In a rest for a turning rod, this piece carries the two lower rollers and guides the arm of a third, which presses from above. Datum: stand face x = 0, bed centre y = 0, bed top z = 0.

- Rods of 2 to 37 mm must all lie with their axis at z = 150.
- Rollers: 30 across, 8 wide, on M4 screws, on the +x side.
- The stand has an upright slot at y = 0, 8.3 wide, from z = 68 to 118, in a plate 8 thick and 26 wide.
- The arm is 8 thick and lies beside the stand, on the same -x side. It has an upright slot 8.3 wide and 71 long at y = 34, whose top is 26 below the upper roller's axis. The arm must not turn.
- Both are clamped by hand with M4 screws from the -x side.
- Load: 5 N from the rod.
- Three rests to a machine, 120 a year.

The smallest rod fixes the roller spacing. At 30.8 mm between centres the gap is 0.8, so a 2 mm tip stays on top. It then lies 4.3 mm above the roller axes and a 37 mm butt 29.8 mm, so the saddle needs 25.4 mm of travel. A tongue 24 long in the 50 mm slot gives 26.

A second tongue of the same size guides the arm, 34 mm to the side and 22 mm above the first. Long tongues, not the clamp screws, stop both parts from turning.

The thin tip wedges the rollers apart with 5 / (2 x 0.27) = 9 N each, which an 8 mm plate takes easily. Round lobes of 6 mm radius back the roller screws. All four screws go into M4 inserts set in the roller face, since threads in plastic would wear with daily clamping.

It is printed in PETG on the roller face, with the tongues up, so it needs no supports.

The model, in CadQuery:

```python
"""Rest saddle. Its origin lies between the two lower rollers, on the stand's face. One tongue runs in the stand, the other in the arm."""

import cadquery as cq

M4_CLEAR = 4.4
REST_T = 8
STAND_HALF = 13
ROLLER_Y = 15.4
LOBE_R, SADDLE_DROP, TONGUE_L, TONGUE_W, TONGUE_T = 6, 40, 24, 8, 4
REST_ARM_AT = (34, -18)
REST_ARM_W = 18
INSERT_M4 = (5, 6)

SADDLE_CLAMPS = [(0, -SADDLE_DROP), REST_ARM_AT]

(arm_y, arm_z), rim = REST_ARM_AT, TONGUE_L / 2 + 3
back, low, lobes = arm_y + REST_ARM_W / 2, -SADDLE_DROP - rim, [(-ROLLER_Y, 0), (ROLLER_Y, 0)]
plate = (
    cq.Workplane("YZ")
    .polyline([
        (-STAND_HALF, low),
        (STAND_HALF, low),
        (back, arm_z - rim),
        (back, 0),
        (-ROLLER_Y - LOBE_R, 0),
        (-STAND_HALF, -28),
    ])
    .close()
    .extrude(REST_T)
    .edges("|X and (<Z or >Y)")
    .fillet(5)
    .edges(cq.selectors.NearestToPointSelector((REST_T / 2, -STAND_HALF, -28)))
    .fillet(10)
)
rollers = cq.Workplane("YZ").pushPoints(lobes).circle(LOBE_R).extrude(REST_T)
tongues = cq.Workplane("YZ").pushPoints(SADDLE_CLAMPS).slot2D(TONGUE_L, TONGUE_W, 90).extrude(-TONGUE_T)

saddle = (
    plate.union(rollers)
    .union(tongues)
    .copyWorkplane(cq.Workplane("YZ", origin=(REST_T, 0, 0)))
    .pushPoints(lobes + SADDLE_CLAMPS)
    .cboreHole(M4_CLEAR, *INSERT_M4)
)

result = saddle
```
